- Closes the top of a hollow post on a robot's turret and carries the vehicle's computer.
- The post is aluminium tube, 100 mm long (fore and aft), 60 mm wide, with a 4 mm wall. It is also a sealed cable way. Datum: its rear top edge, on the tube's centre line.
- The computer stands on top, 176 mm long and 66 mm wide, and weighs 0.65 kg. Its underside has four M4 threads, 9 mm deep, at 14 and 50 mm behind the datum and 20 mm either side of the centre line.
- There is no way to a screw from inside the post. Behind it, 54 mm of height is free below the post's top.
- Shocks of 10 g on rough ground; rain.
- One per vehicle, 20 vehicles a year.

The computer's threads lie behind the post, so the cap has to reach out under them. I make it a flat plate of 160 × 60 mm. It covers the tube's 100 mm and overhangs 60 mm to the rear.

The overhang is useful: four 4.5 mm holes there let the screws go in from below, in the free 54 mm, and no hole opens into the sealed post.

The plate is 6 mm 6061-T6, cut by laser and welded round the tube's top, which closes the cable way. At 10 g the computer pulls with 64 N. If all of it acted at the tip of the overhang, the stress would be 64 × 60 / 360 = 11 MPa, low even beside a weld. An M4 × 12 screw still has 6 mm left for the computer's thread.

The corners have the tube's own 4 mm radius.

The part in FreeCAD (millimetres):

```python
"""Pedestal cap, in the vehicle's coordinates: x runs forward, z up. The brief's datum lies at (80, -60, 624)."""

import FreeCAD as App
import Part
from FreeCAD import Vector

PEDESTAL_X, PEDESTAL_Y, PEDESTAL_TOP = (80, 180), (-90, -30), 624
CLEAR = {3: 3.4, 4: 4.5, 5: 5.5, 6: 6.6, 8: 9, 10: 11}  # ISO 273 medium


def grid(us, vs):
    return [(u, v) for u in us for v in vs]


def both(v, at=0):
    return at - v, at + v


COMPUTER_HOLES = grid((30, 66), both(20, -60))

p = Part.makeBox(PEDESTAL_X[1] - 20, PEDESTAL_Y[1] - PEDESTAL_Y[0], 6, Vector(20, PEDESTAL_Y[0], PEDESTAL_TOP))
p = p.makeFillet(4, [e for e in p.Edges if e.BoundBox.ZLength > 5])
p = p.cut([Part.makeCylinder(CLEAR[4] / 2, 6, Vector(x, y, PEDESTAL_TOP)) for x, y in COMPUTER_HOLES])

result = p
Part.show(result)
```
